Utilities sometimes want to seal a switch, so that nobody can open it unnoticed. On ours, a thin wire will tie the hinged fuse carrier to the fixed cover beside it. I need the anchor on the cover.

Two of these anchors stand back to back, and the wire runs through both. Take the plane where they touch as datum. The cover has two 4.3 mm holes, 8 mm to either side of it, for rivets with heads 8.4 mm across. The carrier's side wall is parallel to the datum plane, 36 mm away. Its own wire hole is 2 mm wide, 24 mm above the cover and 13 mm further along.

The only load is a tug on the wire. The anchors are in plain view, indoors. We need 4,000 a year, two for each unit.

A wire running sideways to the carrier needs a hole in something upright, and the cover offers only a flat face. A small angle solves that: 1.5 mm DC01, laser-cut, bent once, and powder-coated because it is in view.

The foot is 15 mm long and 17 mm wide, with a 4.3 mm rivet hole 8 mm from the back. The rivet's head then starts 3.8 mm from the back, and the bend ends at 3 mm, so the head sits on flat metal.

The upright is 9 mm high. Its wire hole, 2 mm like the carrier's, is 6 mm above the cover, which leaves 2 mm of metal over it.

Both holes lie on the middle of the width. Turned half round, the same piece therefore serves as its own partner, and the wire holes line up. The foot ends 21 mm short of the carrier, which leaves room to thread the wire.

The model, in build123d:

```python
"""Sealing angle. Two stand back to back; a sealing wire passes through them and the carrier's side."""

from build123d import *

SHEET = 1.5
COATED_RIVET_HOLE = 4.3
SEAL_RIVET = 8
SEAL_FOOT, SEAL_L, SEAL_H = 15, 17, 9
SEAL_HOLE, SEAL_HOLE_Z = 2, 6  # for the sealing wire
ADD = Mode.ADD
CUT = Mode.SUBTRACT
WAY = {"X": (1, 0, 0), "Y": (0, 1, 0), "Z": (0, 0, 1)}


def about(size, middle=0):
    return middle - size / 2, middle + size / 2


def square_to(axis, at):
    return {"X": Plane.YZ.offset(at), "Y": Plane.XZ.offset(-at), "Z": Plane.XY.offset(at)}[axis]


def prism(axis, points, span, radii=(), mode=ADD):
    """An outline with a radius at each corner, extruded along the axis."""
    with BuildSketch(square_to(axis, min(span))) as outline:
        Polygon(*points, align=None)
        for point, radius in zip(points, radii):
            if radius:
                fillet(outline.vertices().sort_by_distance((*point, 0))[0], radius)
    extrude(outline.sketch, abs(span[1] - span[0]), dir=WAY[axis], mode=mode)


def strip(axis, points, span, thick, radius=None):
    """Bent sheet: the middle of its thickness runs through the points."""
    radius, ends = radius or thick, [Vector(p) for p in points]
    ways = [(b - a).normalized() for a, b in zip(ends, ends[1:])]
    sides = {1: [], -1: []}
    for point, a, b in zip(ends, [ways[0], *ways], [*ways, ways[-1]]):
        mitre, turn = Vector(-a.Y - b.Y, a.X + b.X) * (thick / 2 / (1 + a.dot(b))), a.cross(b).Z
        for side, edge in sides.items():
            at = point + mitre * side
            edge.append(((at.X, at.Y), 0 if abs(turn) < 1e-9 else radius + thick * (turn * side < 0)))
    outline, radii = zip(*sides[-1], *reversed(sides[1]))
    prism(axis, outline, span, radii)


def holes(axis, points, d, span):
    with BuildSketch(square_to(axis, min(span))) as circles:
        with Locations(*points):
            Circle(d / 2)
    extrude(circles.sketch, abs(span[1] - span[0]), dir=WAY[axis], mode=CUT)


mid = SHEET / 2
with BuildPart() as angle:
    strip("Y", [(mid, SEAL_H), (mid, mid), (SEAL_FOOT, mid)], about(SEAL_L), SHEET)
    holes("Z", [(SEAL_RIVET, 0)], COATED_RIVET_HOLE, (0, SHEET))
    holes("X", [(0, SEAL_HOLE_Z)], SEAL_HOLE, (0, SHEET))

result = angle.part
```
